- Flap that holds a counted dose of tablets in a funnel's throat, then drops it into an open pouch.
- Datum: the level axis of its motor shaft, and the motor's mounting plane.
- Shaft: 5 mm, with a flat 0.5 mm deep; it ends 13 mm from the plane. The flap is glued to it.
- Throat along the axis: 6 to 36 mm from the plane.
- Throat across the axis: one wall 5 mm behind it, the other 27 mm ahead.
- Swings down 55° and back, about once a second; motor 0.1 N m.
- When open it must leave at least 15 mm for tablets.
- Dose up to 20 g, falling from above; tablet dust.
- One per machine, 150 a year.

A dose must not leak past the flap, yet the flap must never rub. It is 29.2 mm wide in the 30 mm throat, with 0.4 mm on each side, and its tip stops 0.6 mm from the far wall.

The blade is 1.9 mm thick and slopes down about 19° when shut, which leans the tablets toward the edge that opens. After 55° of swing about 18 mm of throat is free.

The blade grows out of an 8.4 mm hub, which clears the near wall by 0.8 mm. A 5.1 mm bore with a flat takes the shaft, so the flap can't slip round; the glue keeps it from sliding along the shaft into a wall. 20 g at mid-blade needs about 0.003 N m of the motor's 0.1.

Between the hub and the near wall is a notch 5 mm wide at the top and 4.2 mm deep. As drawn, nothing covers it, so a thin tablet can stand there while the flap opens, and later fall into the wrong pouch. A fin on the hub can't fill it, as it would swing away from the wall and let tablets in behind it. So I ask the funnel's designer for a ledge on the near wall, as wide as the throat, that slopes at 45° from 10 mm above the axis at the wall to 5 mm above it over the shaft, with a level underside. It clears the hub by 0.8 mm, and the hub's top turns away from it as the flap opens, which helps tablets off. The flap mustn't go into use before the funnel has this ledge.

The ledge leaves 27 mm of throat, too little for the 30.6 mm long flap to drop in level. It goes in from above with its blade hanging, and its hub moves sideways under the ledge before the shaft is pushed in.

At 150 a year a mould isn't worth its cost; powder-printed PA12 is light and tough enough for the tablets' impact.

CAD program (CadQuery, mm):

```python
"""Shutter. In the frame of its motor, shut."""

import cadquery as cq


def flat_shaft(d, span, flat):
    """A shaft, or its bore, with a flat 0.5 deep on the +x side over the span flat."""
    shaft = cq.Workplane("XY", origin=(0, 0, span[0])).circle(d / 2).extrude(span[1] - span[0])
    return shaft.cut(
        cq.Workplane("XY", origin=(d / 2 - 0.5, 0, flat[0]))
        .box(d, d, flat[1] - flat[0], centered=(False, True, False))
    )


width = (6.4, 35.6)
flap = (
    cq.Workplane("XY", origin=(0, 0, width[0]))
    .circle(8.4 / 2)
    .extrude(width[1] - width[0])
    .union(
        cq.Workplane("XY", origin=(0, 0, width[0]))
        .polyline([(0, 1), (0, -1), (26.4, -10), (26.4, -8)])
        .close()
        .extrude(width[1] - width[0])
    )
    .cut(flat_shaft(5.1, (width[0], 13.5), (width[0], 13.5)))
)

result = flap
```
